The low arm of a telescope's fork is a welded box that carries the lower polar bearing. This part is the box's outer wall.

Datum: the outer top edge of the arm; "out" is away from the telescope, "down" runs along the arm.
- The wall passes a corner 135 mm out and 555 mm down, and ends on a deck 92 mm out and 880 mm down. The deck is not square to the arm: it falls inward at 32°. The corner's radius is free; the side plates will follow it.
- It fits between two side plates, 10 mm thick, 210 mm apart over their outsides at the top and spreading by 6.5° each.
- The opposite wall is 250 mm behind it at the corner.
- The bearing's axis is 135 mm above the datum and pushes outward with 10 kN.
- An emergency stop box sits 105 mm down the face, on two M4 screws at (−20, −27) and (20, 27) from its centre.
- One is needed.

At the corner the bearing's thrust makes 10 kN × 0.69 m = 6.9 kN m. Over 250 mm of box depth that presses this wall with 28 kN. At 8 mm thick and 315 mm wide there, it carries 11 MPa, so stiffness and welding set the thickness.

The wall is one plate of S235, cut by plasma and rolled at the corner to a radius of 300 mm. Two plates would put a cross weld where the arm bends. The turn is only 21°, and the wide radius needs no press tool, which suits a single piece.

Its edges taper with the side plates, from 189 mm wide at the top to 389 mm at the deck, with 0.6 mm of room on each side. A plasma cut strays by about 0.5 mm: with 0.1 mm of room an edge could foul its side plate by 0.4 mm, while 0.6 mm still leaves 0.1 mm, so that the second side plate closes freely. The weld bridges the gap. The 8 mm also gives the two M4 screws of the stop box a full thread without nuts inside the closed arm.

The foot is cut square to the wall, so on the sloping deck it stands on its outer edge and is 5 mm open on the inside. That opening, of 39°, is the groove for its weld, and saves a bevel on the plate. It is filled from within while the wall stands against the first side plate, before the second closes the arm.

The part in build123d (millimetres):

```python
"""Fork front: x across, y up the polar axis, z square to both, from the middle of the telescope's Dec axis.

The brief's datum lies at y = -1435, z = -300; its "out" is -y and its "down" is -z.
"""

import math
from build123d import *

LATITUDE = 32
DEC_HEIGHT = 2250
DECK_Z = 440
FORK_T, WRAP_T = 10, 8
ARM_TOP, ARM_HALF, ARM_TIP, FORK_TAPER = -300, 105, 130, 6.5
LOW_ARM = -1305
LOW_KNEE = (-1570, -855, 300)
FORK_FRONT = -670
STOP_Z = 105
STOP_FIX = [(-20, -27), (20, 27)]
PITCH = {3: 0.5, 4: 0.7, 5: 0.8, 6: 1, 8: 1.25, 10: 1.5, 12: 1.75, 16: 2, 20: 2.5, 24: 3}
TAP_DRILL = {3: 2.5, 4: 3.3, 5: 4.2, 6: 5, 8: 6.8, 10: 8.5, 12: 10.2, 16: 14, 20: 17.5, 24: 21}
DOWN = (Align.CENTER, Align.CENTER, Align.MAX)


def sin(degrees):
    return math.sin(math.radians(degrees))


def cos(degrees):
    return math.cos(math.radians(degrees))


def tan(degrees):
    return math.tan(math.radians(degrees))


def frame(origin, z, x):
    return Location(Plane(origin, x_dir=x, z_dir=z))


def spots(points, z=0):
    return [Pos(x, y, z) for x, y in points]


def outline(corners):
    """A face through corners (x, y), or (x, y, radius); a negative radius is a chamfer."""
    points, edges, ends = [Vector(*c[:2]) for c in corners], [], []
    for k, corner in enumerate(corners):
        here, size = points[k], corner[2] if len(corner) > 2 else 0
        back, on = (points[k - 1] - here).normalized(), (points[(k + 1) % len(points)] - here).normalized()
        half = back.get_angle(on) / 2
        reach = size / tan(half) if size > 0 else -size
        ends.append((here + back * reach, here + on * reach, size > 0 and here + (back + on).normalized() * (size / sin(half) - size)))
    for k, (start, end, middle) in enumerate(ends):
        if (start - ends[k - 1][1]).length > 1e-6:
            edges.append(Edge.make_line(ends[k - 1][1], start))
        if (end - start).length > 1e-6:
            edges.append(Edge.make_three_point_arc(start, middle, end) if middle else Edge.make_line(start, end))
    return Face(Wire(edges))


def strip(path, t):
    """Section of a bent sheet: one face follows the path, the other lies t to its left."""
    points, other = [Vector(*p[:2]) for p in path], []
    ways = [(b - a).normalized() for a, b in zip(points, points[1:])]
    for k, point in enumerate(path):
        before, after = ways[max(k - 1, 0)], ways[min(k, len(ways) - 1)]
        left = Vector(-before.Y - after.Y, before.X + after.X) / (1 + before.dot(after))
        moved = points[k] + left * t
        other.append((moved.X, moved.Y, point[2] - math.copysign(t, before.cross(after).Z)) if len(point) > 2 else (moved.X, moved.Y))
    return outline([*path, *other[::-1]])


def drill(places, d, depth):
    with Locations(*places):
        Cylinder(d / 2, depth, align=DOWN, mode=Mode.SUBTRACT)


def tap(places, size, depth, blind=True):
    drill(places, size, depth)
    if blind:
        drill(places, TAP_DRILL[size], depth + 2 * PITCH[size])


def from_floor(y, z):
    """Mount y, z of a point given from the floor."""
    return y * cos(LATITUDE) + (z - DEC_HEIGHT) * sin(LATITUDE), (z - DEC_HEIGHT) * cos(LATITUDE) - y * sin(LATITUDE)


def fork_half(z):
    return ARM_HALF + (ARM_TOP - z) * tan(FORK_TAPER)


FRONT_LINE = [(LOW_ARM - ARM_TIP, ARM_TOP), LOW_KNEE, from_floor(FORK_FRONT, DECK_Z)]
ARM_LEAN = math.degrees(math.atan2(LOW_ARM - ARM_TIP - LOW_KNEE[0], ARM_TOP - LOW_KNEE[1]))
ACROSS = frame((0, 0, 0), (1, 0, 0), (0, 1, 0))  # a sketch of y and z, drawn out along x
STOP_FACE = Pos(0, *FRONT_LINE[0]) * Rot(90 - ARM_LEAN, 0, 0) * Pos(0, -STOP_Z, 0)


def wrap(path):
    """A strip between the fork's two sides, trimmed to their taper."""
    low, inset = -2300, FORK_T / cos(FORK_TAPER) + 0.6  # room for a plasma cut, which strays by 0.5
    extrude(ACROSS * strip(path, WRAP_T), 400, both=True)
    between = outline([(inset - ARM_HALF, ARM_TOP), (inset - fork_half(low), low), (fork_half(low) - inset, low), (ARM_HALF - inset, ARM_TOP)])
    extrude(Plane.XZ * between, 2000, both=True, mode=Mode.INTERSECT)


with BuildPart() as p:
    wrap(FRONT_LINE)  # on the sloping deck its square foot leaves a groove, welded from within before the arm is closed
    tap([STOP_FACE * at for at in spots(STOP_FIX)], 4, WRAP_T, False)

result = p.part
```
